Two 10 mm plates stand 80 mm apart on a camera crane's column, with the lift drive between them. Near their tops they carry the pivot of a levelling link and need tying together.

From the lift axis, the plates have countersunk M6 holes at x ±22, y 112, and the screws reach 15 mm past their inner faces. The drive's drum fills everything up to 96 mm radius. The link swings above: its underside comes down to y 139 at x ±30. The link's pivot is at y 185, and somebody may knock it sideways with 250 N, which bends both plates the same way.

Twelve a year.

A 250 N knock acts 73 mm above the screws and puts 18 N m on the joint, about 9 N m at each plate. A thin tie rod would hold the spacing but let the plates lean. I want square end faces, so I mill a plain block of 6061-T6, 60 x 80 x 20 mm.

The 80 mm length is the gap itself. The 20 mm height gives each end face 10 mm of leverage about its screws: 9 N m / 0.01 m is 0.9 kN, shared by two M6. The block lies between y 102 and 122, 6 mm above the drum and well below the link.

Its 60 mm width leaves 5 mm of metal outside each thread at ±22 mm. The threads are 17 mm deep for the screws' 15 mm.

CAD program (CadQuery, mm):

```python
"""Post spacer. The origin is the block's middle; z is up (the brief's y) and y runs from plate to plate."""

import math
import cadquery as cq

FORK_GAP, PLATE_T = 80, 10  # gap between the two plates, and each plate's thickness
POST_SPACER = (60, 20)
PITCH = {3: 0.5, 4: 0.7, 5: 0.8, 6: 1, 8: 1.25, 10: 1.5, 12: 1.75}
TAP_DRILL = {3: 2.5, 4: 3.3, 5: 4.2, 6: 5, 8: 6.8, 10: 8.5, 12: 10.2}


def threads(body, face, m, depth, places):
    """Blind tapped holes, drilled two pitches deeper."""
    return (
        body.faces(face)
        .workplane(origin=(0, 0, 0))
        .pushPoints(places)
        .hole(m, depth)
        .faces(face)
        .workplane(origin=(0, 0, 0))
        .pushPoints(places)
        .hole(TAP_DRILL[m], depth + math.ceil(2 * PITCH[m]))
    )


SIDES = (-1, 1)
M, LENGTH = 6, 25  # countersunk screws, one pair through each plate
DEPTH = math.ceil(LENGTH - PLATE_T + 1.5 * PITCH[M])

piece = cq.Workplane("XY").box(POST_SPACER[0], FORK_GAP, POST_SPACER[1])
for face in ("<Y", ">Y"):
    piece = threads(piece, face, M, DEPTH, [(a * 22, 0) for a in SIDES])

result = piece
```
